- Job: one cheek of the cage that carries a quadcopter's tilting pilot camera between two decks.
- Datum: the camera's pivot. The decks' inner faces lie 17.8 mm below and 14.2 mm above it; both decks are 2 mm thick.
- Each deck has a slot 10.25 x 2.25 mm with round ends, centred 9 mm behind the pivot.
- An M2 screw passes through at the pivot and clamps the camera.
- A soft liner lies on the inner face. This plate must locate it without further screws.
- Room: posts begin 7.2 mm ahead of the pivot, and the arms' roots 21.7 mm behind it.
- Load: an 8 g camera at 7 g, about 0.6 N, plus crash knocks.
- Outdoors; 6,000 a year.

The plate has to stand between the decks without screws of its own, so it plugs into their slots. It is routed from 2 mm 7075-T6 sheet, which leaves 0.25 mm of play in the slot's width.

An 8 mm wide tab at each end rises 1.8 mm, 0.2 mm short of the deck's outer face, so nothing stands proud. The shoulders beside the tabs are 32 mm apart, matching the gap between the decks. A round cutter would leave a fillet at each tab's root that could catch the slot's edge, so notches of 0.9 mm radius clear those corners.

The pivot hole is 2.2 mm for the M2 screw. Two rounded triangular windows, one high and one low, take plugs on the liner and stop it from turning; they also save weight. The rear edge is waisted between the decks. There are two further 2.2 mm holes near the pivot.

The part in CadQuery (millimetres):

```python
"""Side plate. Drawn flat: x runs aft and y up. The origin is not the pivot, which lies at CAM_PIVOT."""

import cadquery as cq

PLATE_T = 2
LONG_POST = 32
ARM_Z = 9.5
ROOF_Z = ARM_Z + LONG_POST
M2_HOLE = 2.2
CAM_PIVOT = (-54, 27.3)
TAB_Y = -45
TAB_L = 8
TAB_RELIEF = 0.9
CHEEK_FRONT = [(-54.5, ROOF_Z, 0), (-55.5, 34, 6), (-58, 27, 8), (-58, 20, 8), (-59.5, ARM_Z, 0)]
CHEEK_REAR = [(-33.5, ARM_Z, 0), (-34.5, 17, 8), (-41, 29, 7), (-34.5, 39, 3), (-34.5, ROOF_Z, 0)]
CHEEK_EYES = [[(-51.5, 38.5, 3), (-48, 28.5, 3), (-38.5, 39.5, 2.2)], [(-55.5, 14, 2.6), (-41.5, 14, 3.2), (-45, 26, 3.4)]]
CHEEK_SPARE_HOLES = [(-53, 31.3), (-55, 23.3)]


def outline(corners):
    """A slab of straight sides, PLATE_T thick; each corner is (x, y, radius)."""
    slab = cq.Workplane("XY").polyline([(x, y) for x, y, _ in corners]).close().extrude(PLATE_T)
    for x, y, radius in corners:
        if radius:
            slab = slab.edges(cq.selectors.NearestToPointSelector((x, y, PLATE_T / 2))).fillet(radius)
    return slab


tab_plane = cq.Workplane("XY", origin=(TAB_Y, (ARM_Z + ROOF_Z) / 2, 0))

tabs = (
    tab_plane
    .rect(TAB_L, LONG_POST + 2 * PLATE_T - 0.4)
    .extrude(PLATE_T)
    .edges("|Z")
    .fillet(0.5)
)
plate = outline(CHEEK_FRONT + CHEEK_REAR).union(tabs)

for eye in CHEEK_EYES:
    plate = plate.cut(outline(eye))

# cutter relief at the tabs' roots
reliefs = (
    tab_plane
    .rarray(TAB_L + 2 * TAB_RELIEF, LONG_POST, 2, 2)
    .circle(TAB_RELIEF)
    .extrude(PLATE_T)
)
holes = (
    cq.Workplane("XY")
    .pushPoints([CAM_PIVOT, *CHEEK_SPARE_HOLES])
    .circle(M2_HOLE / 2)
    .extrude(PLATE_T)
)
plate = plate.cut(reliefs).cut(holes)

result = plate
```
